In a wire feeder, a small wheel is pressed against the solder by a lever. It swings on a shoulder screw, 4 mm across and 6 mm long, which is the datum. The wheel's M3 axle screw lies 14 mm below it and 3.2 mm toward the wire. A spring 4 mm across pushes away from the wire 13 mm above the pivot. It comes out of a fixed block whose face is 7 mm from the pivot's line, on the wire's side. At 16.5 mm length it gives 17 N, with 11.5 N more for each millimetre, and ends 2 mm short of that line; for thicker wire a user must be able to raise its force to 44 N. The lever opens by 7.5° to let wire in. We build 400 feeders a year.

The spring's force has to be adjustable, so its free end doesn't rest on the lever itself but on the point of an M4 set screw in it. One turn moves the point 0.7 mm and adds about 8 N. With arms of 13 and 14 mm, 17 N at the spring becomes 16 N on the wire.

The lever is 5.8 mm thick, which leaves 0.2 mm of play on the 6 mm shoulder, and its pivot is reamed to 4.03 mm. I mill it from 6061 flat bar, 10 mm wide. Toward the wheel it widens by 3 mm, since the axle lies off the pivot's line.

Where the spring arrives, a notch 6 mm wide and 4 mm deep gives it room to bend as the lever swings, and 6 mm of thread remains behind for the screw. Stress is no issue: even 44 N × 13 mm at the pivot gives under 7 MPa.

The part in FreeCAD (millimetres):

```python
"""Pinch lever. The origin is on the feed wheel's axis, and the pivot at x = 23, y = 14; y is up, and the wire lies toward -x."""

import FreeCAD as App
import Part
from FreeCAD import Vector

DOWN = Vector(0, 0, -1)
MINUS_X = Vector(-1, 0, 0)

WIRE_D = 0.8
FEED_WHEEL_D = 24
PINCH_WHEEL_D = 14
WIRE_X = (FEED_WHEEL_D + WIRE_D) / 2
PINCH_X = WIRE_X + (WIRE_D + PINCH_WHEEL_D) / 2
LEVER_PIVOT, LEVER_X, LEVER_Y, LEVER_T, SPRING_Y = (23, 14), (18, 28), (-5, 32), 5.8, 27
LEVER_NOTCH = (6, 4)
PRESSURE_SCREW = (4, 8)  # its point carries the spring: 2 mm short of the pivot's line for wire up to 0.8, one turn further in for 1.0, two and three quarters for 1.2
LEVER_HOLES = [  # point, way, diameter, depth
    (Vector(*LEVER_PIVOT, LEVER_T), DOWN, 4.03, LEVER_T),
    (Vector(PINCH_X, 0, LEVER_T), DOWN, 3, LEVER_T),
    (Vector(LEVER_X[1], SPRING_Y, LEVER_T / 2), MINUS_X, PRESSURE_SCREW[0], LEVER_X[1] - LEVER_X[0] - LEVER_NOTCH[1] + 1),
]


def lever_blank():
    points = [
        Vector(LEVER_X[0] - 3, LEVER_Y[0], 0),
        Vector(LEVER_X[1], LEVER_Y[0], 0),
        Vector(LEVER_X[1], LEVER_Y[1], 0),
        Vector(LEVER_X[0], LEVER_Y[1], 0),
        Vector(LEVER_X[0], 10, 0),
        Vector(LEVER_X[0] - 3, 4, 0),
    ]
    outline = Part.Face(Part.makePolygon(points + points[:1]))
    blank = outline.extrude(Vector(0, 0, LEVER_T))
    corners = [e for e in blank.Edges if e.BoundBox.ZLength > LEVER_T / 2]
    return blank.makeFillet(2.5, corners)


def spring_notch():
    """A round-ended notch, open toward -x."""
    r = LEVER_NOTCH[0] / 2
    end_x = LEVER_X[0] + LEVER_NOTCH[1]
    open_x = LEVER_X[0] - LEVER_NOTCH[1]
    a = Vector(open_x, SPRING_Y - r, 0)
    b = Vector(end_x - r, SPRING_Y - r, 0)
    c = Vector(end_x - r, SPRING_Y + r, 0)
    d = Vector(open_x, SPRING_Y + r, 0)
    wire = Part.Wire([
        Part.LineSegment(a, b).toShape(),
        Part.Arc(b, Vector(end_x, SPRING_Y, 0), c).toShape(),
        Part.LineSegment(c, d).toShape(),
        Part.LineSegment(d, a).toShape(),
    ])
    return Part.Face(wire).extrude(Vector(0, 0, LEVER_T))


lever = lever_blank().cut(spring_notch())
for point, way, d, depth in LEVER_HOLES:
    lever = lever.cut(Part.makeCylinder(d / 2, depth, point, way))

result = lever
Part.show(result)
```
